Please design the front half of a robot's shoulder cover. Datum: the arm's roll axis, which runs along y; y back, z up.

The cover rides on a link with three M3 threads: one facing forward at x = 0, y = -35, z = -44.5, and two facing sideways at x = ±35, y = -14, z = -44.5. The roll drive, 68 mm across, ends at y = -38. Ahead of it a 4 mm lead bends out to y = -51.5. A second drive, also 68 mm across, hangs upright from z = -48 to -119.

The rear half meets yours at y = 0. Beside the shoulder a fixed sleeve is hollowed to 48.5 mm radius round the roll axis, and the cover swings past it. Below the axis the hollow runs on straight, 48.5 mm from the arm's middle line at its innermost swing. Below z = -122 the upper arm turns on its own.

White paint, light knocks, indoors. The same part must fit left and right. 60 a year, with no moulds.

The lead and the sleeve set the size. The lead comes out to y = -51.5, so the front bulges to y = -55, which leaves about 1 mm behind a 2.4 mm wall. Sideways and upward the shell keeps to about 47 mm from the roll axis, 1.5 mm inside the sleeve's hollow. It ends at z = -120, 2 mm above the turning arm.

It is printed in PETG and painted: a curved shell in this number doesn't need a mould. The outline is the same left and right of the middle, so one part serves both shoulders.

Three 10 mm bosses run from the wall to the link's threads, each with a sunk M3 screw over a 3 mm floor. One holds from the front and two from the sides, which fixes the shell in every direction without screws at the seam. A flat disc, 56 mm across, stands slightly proud, its middle 4 mm above the roll axis.

The part in CadQuery (millimetres):

```python
"""Shoulder front."""

import math
import cadquery as cq

SCREW_CLEARANCE = 3.4
THROUGH = 600
SEAM = 0.5
BOSS_D = 10
BOSS_BORE = 6.5
BOSS_FLOOR = 3
SMALL_D = 68
ROLL_FACE_Y = 35
TWIST_REAR_Z = -48
SHOULDER_FLANGE = 7
SHOULDER_DISC = 56
SHOULDER_WALL = 2.4
SHOULDER = ((-120, -44, 44, -43, 43, 2.8), (-80, -45, 45, -47, 44, 3.2), (-40, -46, 46, -54, 44, 4), (0, -46, 46, -55, 44, 4.2), (20, -42, 42, -55, 43, 4.2),
            (33, -33, 33, -53, 42, 4.2), (42, -21, 21, -47, 38, 4), (46, -10, 10, -37, 29, 3.5))


def section(z, x0, x1, y0, y1, n, seam):
    """The front half of the outline at height z, widest at y = seam. n: 2 an ellipse, 3 full, 6 nearly square."""
    x, half, deep = (x0 + x1) / 2, (x1 - x0) / 2, y0 - seam
    turns = [k * math.pi / 400 for k in range(401)]
    rise = [abs(math.sin(t)) ** (2 / n) if 0 < k < 400 else 0 for k, t in enumerate(turns)]
    fine = [cq.Vector(x + half * math.copysign(abs(math.cos(t)) ** (2 / n), math.cos(t)), seam + deep * r, z) for t, r in zip(turns, rise)]
    run = [0]
    for a, b in zip(fine, fine[1:]):
        run.append(run[-1] + (b - a).Length)
    points, i = [fine[0]], 0
    for k in range(1, 12):
        s = run[-1] * k / 12
        while run[i + 1] <= s:
            i += 1
        points.append(fine[i] + (fine[i + 1] - fine[i]) * ((s - run[i]) / (run[i + 1] - run[i])))
    points.append(fine[-1])
    ways = [cq.Vector(0, way * run[-1] / 12, 0) for way in (-1, 1)]
    curve = cq.Edge.makeSpline(points, tangents=ways, parameters=list(range(13)), scale=False)
    return cq.Wire.assembleEdges([curve, cq.Edge.makeLine(cq.Vector(x0, seam, z), cq.Vector(x1, seam, z))])


def even(rows, count=22):
    """Rows at even steps, on curves that pass through the given ones and never overshoot them."""
    steps = [math.hypot(b[0] - a[0], max(abs(v - u) for u, v in zip(a[1:5], b[1:5]))) for a, b in zip(rows, rows[1:])]
    rates = [[(v - u) / h for u, v in zip(a, b)] for a, b, h in zip(rows, rows[1:], steps)]
    slopes = [rates[0], *([2 * p * q / (p + q) if p * q > 0 else 0 for p, q in zip(a, b)] for a, b in zip(rates, rates[1:])), rates[-1]]
    out = []
    for i in range(count):
        s, k = i * sum(steps) / (count - 1), 0
        while k < len(steps) - 1 and s > steps[k]:
            s, k = s - steps[k], k + 1
        t, h = s / steps[k], steps[k]
        out.append([(1 + 2 * t) * (1 - t) ** 2 * a + t * (1 - t) ** 2 * h * p + t * t * (3 - 2 * t) * b + t * t * (t - 1) * h * q
                    for a, b, p, q in zip(rows[k], rows[k + 1], slopes[k], slopes[k + 1])])
    return out


def body(skin, wall=0.0):
    """The front half of the smooth solid of a skin; with wall, the room inside it."""
    rows = [list(r) for r in skin]
    if wall:
        for k, row in enumerate(rows):
            below, above = skin[max(k - 1, 0)], skin[min(k + 1, len(rows) - 1)]
            for i in range(1, 5):
                row[i] += wall * math.hypot(1, (above[i] - below[i]) / (above[0] - below[0])) * (1 if i % 2 else -1)
        rows[0][0] -= 0.5
        rows[-1][0] -= wall
    seam = 1 if wall else -SEAM / 2
    return cq.Workplane(obj=cq.Solid.makeLoft([section(*row, seam) for row in even(rows)]))


# planes on the frame, each with a boss out to the wall and a sunk M3 screw in it
z = TWIST_REAR_Z + SHOULDER_FLANGE / 2
posts = [
    cq.Plane(origin=(0, -ROLL_FACE_Y, z), xDir=(1, 0, 0), normal=(0, -1, 0)),
    *(cq.Plane(origin=(s * (SMALL_D / 2 + 1), -14, z), xDir=(0, 1, 0), normal=(s, 0, 0)) for s in (1, -1)),
]

room = body(SHOULDER, SHOULDER_WALL)
for plane in posts:
    room = room.cut(cq.Workplane(plane).circle(BOSS_D / 2).extrude(THROUGH))

cover = body(SHOULDER).cut(room)
for plane in posts:
    cover = cover.cut(cq.Workplane(plane).workplane(offset=BOSS_FLOOR).circle(BOSS_BORE / 2).extrude(THROUGH))
    cover = cover.cut(cq.Workplane(plane).circle(SCREW_CLEARANCE / 2).extrude(BOSS_FLOOR))

# the disc, its middle 4 mm above the roll axis
disc = (
    cq.Workplane("XZ", origin=(0, -49, 0))
    .center(0, 4)
    .circle(SHOULDER_DISC / 2)
    .extrude(7.5)
    .cut(body(SHOULDER, 1.2))
)

result = cover.union(disc)
```
